- Sits between the inner rings of two back-to-back taper bearings and sets their preload.
- Inner rings: 25 mm bore, 30 mm across the facing ends, 4 mm apart.
- Shaft through it: 25.02 mm.
- Housing shoulder around it: 42 mm bore, standing still while the spacer turns at 1200 rpm.
- A nut clamps the stack with about 6 kN.
- Wanted preload: 0.03 mm, though bearings and housing vary from unit to unit.
- Oil bath; 3,000 gearheads a year.

Length is the only size that matters here, so the piece is a plain ring whose two faces are ground parallel. It is nominally 4 mm long. Spacers are ground in steps of 0.01 mm, and the fitter picks the one that gives 0.03 mm of preload.

The outside is 30 mm, like the bearing faces that it meets, and stays 6 mm clear of the housing. The 25.2 mm bore slides over the shaft without a fit. Inside the 0.3 mm chamfers, 156 mm² of face remain: 6,000/156 = 38 N/mm². That shortens the ring by less than 0.001 mm, so the nut's torque hardly changes the setting. C45 tube, turned and left soft, is enough.

The model, in build123d:

```python
"""Preload spacer."""

from build123d import *

EDGE = 0.3
TAPER_BEARING = (25, 47, 15)
CUP_SPACING = 4  # the spacer's nominal length, ground in steps of 0.01 and picked for 0.03 of preload
SPACER_D, SPACER_HOLE = 30, TAPER_BEARING[0] + 0.2
SPACER_OUTSIDE = [(SPACER_D - 2 * EDGE, 0), (SPACER_D, EDGE), (SPACER_D, CUP_SPACING - EDGE), (SPACER_D - 2 * EDGE, CUP_SPACING)]
SPACER_BORE = [(SPACER_HOLE + 2 * EDGE, 0), (SPACER_HOLE, EDGE), (SPACER_HOLE, CUP_SPACING - EDGE), (SPACER_HOLE + 2 * EDGE, CUP_SPACING)]


def outline(points, plane=Plane.XY):
    """A sketch through (x, y) or (x, y, corner radius)."""
    with BuildSketch(plane) as sketch:
        with BuildLine():
            Polyline(*[p[:2] for p in points], close=True)
        make_face()
        for x, y, radius in [p for p in points if len(p) == 3]:
            fillet(sketch.vertices().sort_by_distance((x, y, 0))[0], radius)
    return sketch.sketch


def section(outside, bore=None):
    """The half section between two contours, or between one and the axis."""
    bore = bore or [(0, z) for d, z, *_ in (outside[0], outside[-1]) if d]
    return outline([(d / 2, *rest) for d, *rest in outside + bore[::-1]], Plane.XZ)


with BuildPart() as spacer:
    revolve(section(SPACER_OUTSIDE, SPACER_BORE), Axis.Z)

result = spacer.part
```
